- Job: join the cast base of a camera head to the top of a robot's hollow mast, so that the head comes off as one tested unit. It also holds the slip ring.
- Datum: pan axis; x across, y rearward, in mm.
- Mast: 160 × 170 outside, with a 1.2 gasket on an 8 thick ring, tapped M5 on 132 × 142. These screws are tightened from above.
- Head base: stands on top on a 1.2 gasket. Its foot is round, 142 across, with four lobes, 13 across, on radius 72.5, at 63° and every 90°. Each lobe has an M5 thread, reached from below before mounting.
- No screw head may stand out on either face.
- Slip ring: hangs below, with M4 screws on radius 17.5, at 90° and every 120°. Its rotor, 10 across with a lug that reaches 9 from the axis, passes upward.
- A cable bush for a 16 hole at (0, -45).
- Load: a 230 N push, 200 above the plate.
- Outdoors. 100 a year.

The plate is screwed from both sides and has gaskets on both faces, so all eight M5 screws are countersunk: four from above into the mast and four from below into the head's base.

That sets the thickness. An 11.4 mm countersink for M5 goes about 3 mm deep, so a 5 mm plate keeps 2 mm under each head. It also gives the slip ring's three M4 screws enough thread.

Strength is no issue. The push brings 230 × 0.2 = 46 N m, which is 46 / 0.132 / 2 = 174 N on each mast screw.

The outline is 162 × 172 mm with 12 mm corners, 1 mm beyond the mast on each side and 0.6 mm at the mast's 10 mm corners, which hides small errors in the folded mast. A 20 mm hole in the middle lets the rotor and its lug through.

It is laser-cut from 6061, then countersunk and tapped in a jig, tumbled to break the edges, and coated.

The model, in OpenSCAD:

```openscad
// Mast plate.

$fn = 96;

CLEAR = 5.5;  // M5
CSK_D = 11.4;  // countersinks for ISO 10642, M5
CABLE_HOLE = 16;
MAST_PLATE_T = 5;
MAST_SCREWS = [132, 142];
RIB_AT = 72.5;
RIB_TURN = 63;
FLANGE = [162, 172];
FLANGE_R = 12;
SLIP_RING_BOLT_R = 17.5;
SLIP_RING_HOLE = 4;
PAN_LEAD_AT = [0, -45];
ROTOR_HOLE = 20;
eps = 0.01;

function ring_of(radius, count, start = 0) =
    [for (k = [0 : count - 1]) let (a = start + k * 360 / count) radius * [cos(a), sin(a)]];

// The corners of a rectangle.
function grid_of(size) =
    [for (i = [-1, 1], j = [-1, 1]) [i * size[0] / 2, j * size[1] / 2]];

PEDESTAL_SCREWS = ring_of(RIB_AT, 4, RIB_TURN);
SLIP_RING_SCREWS = ring_of(SLIP_RING_BOLT_R, 3, 90);

module circles(points, d) {
    for (p = points) translate(p) circle(d = d);
}

module oblong(size, radius) {
    offset(r = radius) square(size - 2 * [radius, radius], center = true);
}

// Screw holes down from z = 0, with their heads at the top.
module countersunk(points, depth) {
    for (p = points) translate(p) {
        translate([0, 0, -depth - eps]) cylinder(h = depth + 2 * eps, d = CLEAR);
        translate([0, 0, -CSK_D / 2]) cylinder(h = CSK_D / 2 + eps, r1 = 0, r2 = CSK_D / 2 + eps);
    }
}

difference() {
    linear_extrude(MAST_PLATE_T) difference() {
        oblong(FLANGE, FLANGE_R);
        circles(SLIP_RING_SCREWS, SLIP_RING_HOLE);
        circles([[0, 0]], ROTOR_HOLE);
        circles([PAN_LEAD_AT], CABLE_HOLE);
    }
    translate([0, 0, MAST_PLATE_T]) countersunk(grid_of(MAST_SCREWS), MAST_PLATE_T);
    mirror([0, 0, 1]) countersunk(PEDESTAL_SCREWS, MAST_PLATE_T);
}
```
